This shaft carries and turns the table of a welding positioner. Heights run from the table's underside, minus meaning below.

- Table: 40 mm bore, 13 mm deep; four M8 screws on a 75 mm circle and one 8 mm dowel on the same circle, midway between two screws.
- Ball bearing 35 x 62 x 14 from -20 to -34; it takes the thrust on its upper face.
- A fixed cap over the bearing reaches up to -14, with screw heads from 46 mm radius outward.
- Worm reducer with a hollow shaft of 25 H7 from -61 to -153, for an 8 x 7 x 70 key centred at -107. An M10 screw and washer retain the spindle there, and must not clamp the hollow shaft.
- Loads: 2,250 N downward; or, with the axis level, 981 N at +131 plus 280 N at +20, turning. Torque 90 N m, peak 150.
- 600 a year.

With the axis level, the moment at the bearing is 981 x 0.158 + 280 x 0.047 = 168 N m. On 35 mm that is 40 MPa. Bending stress is highest where the shaft has shrunk to 25 mm, just above the reducer. With the second support at the reducer's middle, about 101 N m remain there, or 66 MPa, reversing every turn. A sharp step would multiply that, so a 15 mm long taper leads from 25 to 34.5 mm.

C45 is turned in one piece with its 90 x 12 mm flange, which clears the cap by 2 mm and its screw heads by 1 mm. A 42 mm shoulder rests on the bearing's inner ring and takes the thrust. Both seats are turned in one chucking and ground. The bearing seat meets the shoulder in a 0.6 mm radius, which the bearing's own 1 mm corner clears. No grinding wheel can cut a sharp corner there, and it would notch the shaft where 159 N m bend it.

The flange holds the M8 threads and the dowel; a 12.5 mm spigot centres the table. The shaft ends 0.3 mm beyond the hollow shaft, so the retaining washer seats on the spindle and leaves the reducer free.

The part in OpenSCAD (millimetres):

```openscad
// Spindle; z points up, and the table's underside is at z = 95.

$fn = 180;

PITCH = 1.5;  // M10, ISO 261 coarse
DOWEL_D = 8;  // ISO 2338
LEAD_IN = 0.5;  // chamfer at a fit
TIGHT = 0.02;  // interference of dowels and keys
TABLE_Z = 109;
TABLE_T = 14;
BOSS_TOP = 75;
BEARING = [35, 62, 14];  // 6007-2RS
BEARING_Z = BOSS_TOP - BEARING[2];
SEAT_ROOT = 0.6;  // radius where the bearing seat meets the shoulder; the bearing's own corner is 1
FLANGE_D = 90;
FLANGE_T = 12;
FLANGE_CIRCLE = 75;
SPIGOT_D = 40;
SHOULDER_D = 42;
SHAFT_D = 25;
SHAFT_KEY = [8, 7, 70];
SHAFT_TAP = 20;
SHAFT_FLOAT = 0.3;
NECK_D = 34.5;
NECK_TAPER = 15;
TABLE_DOWEL_ANGLE = 165;
KEY_DEPTH = 4;  // DIN 6885, in the shaft
REDUCER_Z = -12;
REDUCER_HUB = 92;
HUB_TOP = REDUCER_Z + REDUCER_HUB / 2;
HUB_BOTTOM = REDUCER_Z - REDUCER_HUB / 2;
REGISTER = 1;

FLANGE_TOP = TABLE_Z - TABLE_T;
SHAFT_END = HUB_BOTTOM - SHAFT_FLOAT;
SHAFT_SEAT_D = SHAFT_D - 0.014;  // g6 in the reducer
BEARING_SEAT_D = BEARING[0] + 0.012;  // m5 in the bearing
SHAFT_STEP = HUB_TOP + 2;
SEAT_STEP = BEARING_Z - 1;

eps = 0.01;

// A long taper joins the two seats, for the load bends the spindle here.
module spindle_section() {
    shaft = SHAFT_SEAT_D / 2;
    seat = BEARING_SEAT_D / 2;
    flange = FLANGE_D / 2;
    spigot = SPIGOT_D / 2 - 0.02;
    top = TABLE_Z - REGISTER - 0.5;
    chamfer = 1;

    polygon(concat(
        [
            [0, SHAFT_END],
            [shaft - chamfer, SHAFT_END],
            [shaft, SHAFT_END + chamfer],
            [shaft, SHAFT_STEP],
            [NECK_D / 2, SHAFT_STEP + NECK_TAPER],
            [NECK_D / 2, SEAT_STEP - 1],
            [seat, SEAT_STEP]
        ],
        [for (a = [180 : -7.5 : 90])
            [seat + SEAT_ROOT + SEAT_ROOT * cos(a), BOSS_TOP - SEAT_ROOT + SEAT_ROOT * sin(a)]],
        [
            [SHOULDER_D / 2, BOSS_TOP],
            [SHOULDER_D / 2, FLANGE_TOP - FLANGE_T],
            [flange - LEAD_IN, FLANGE_TOP - FLANGE_T],
            [flange, FLANGE_TOP - FLANGE_T + LEAD_IN],
            [flange, FLANGE_TOP - LEAD_IN],
            [flange - LEAD_IN, FLANGE_TOP],
            [spigot, FLANGE_TOP],
            [spigot, top - chamfer],
            [spigot - chamfer, top],
            [0, top]
        ]
    ));
}

// A hole through the flange, on its bolt circle.
module flange_hole(d, angle) {
    rotate([0, 0, angle])
        translate([FLANGE_CIRCLE / 2, 0, FLANGE_TOP - FLANGE_T - eps])
            cylinder(d = d, h = FLANGE_T + 2 * eps);
}

// Blind threads, upwards from a face.
module tapped(d, face, depth) {
    translate([0, 0, face - eps]) {
        cylinder(d = d, h = depth + eps);
        cylinder(d = d - PITCH, h = depth + 2 * PITCH + eps);
    }
}

// A DIN 6885 seat in a shaft along z, open to +x.
module keyway(key, d, middle) {
    width = key[0] - TIGHT;
    translate([d / 2 - KEY_DEPTH, 0, middle])
        hull()
            for (side = [-1, 1])
                translate([0, 0, side * (key[2] - width) / 2])
                    rotate([0, 90, 0])
                        cylinder(d = width, h = key[1]);
}

difference() {
    rotate_extrude() spindle_section();
    keyway(SHAFT_KEY, SHAFT_D, REDUCER_Z);
    for (k = [0 : 3])
        flange_hole(8, 30 + 90 * k);
    flange_hole(DOWEL_D - TIGHT, TABLE_DOWEL_ANGLE);
    tapped(10, SHAFT_END, SHAFT_TAP);
}
```
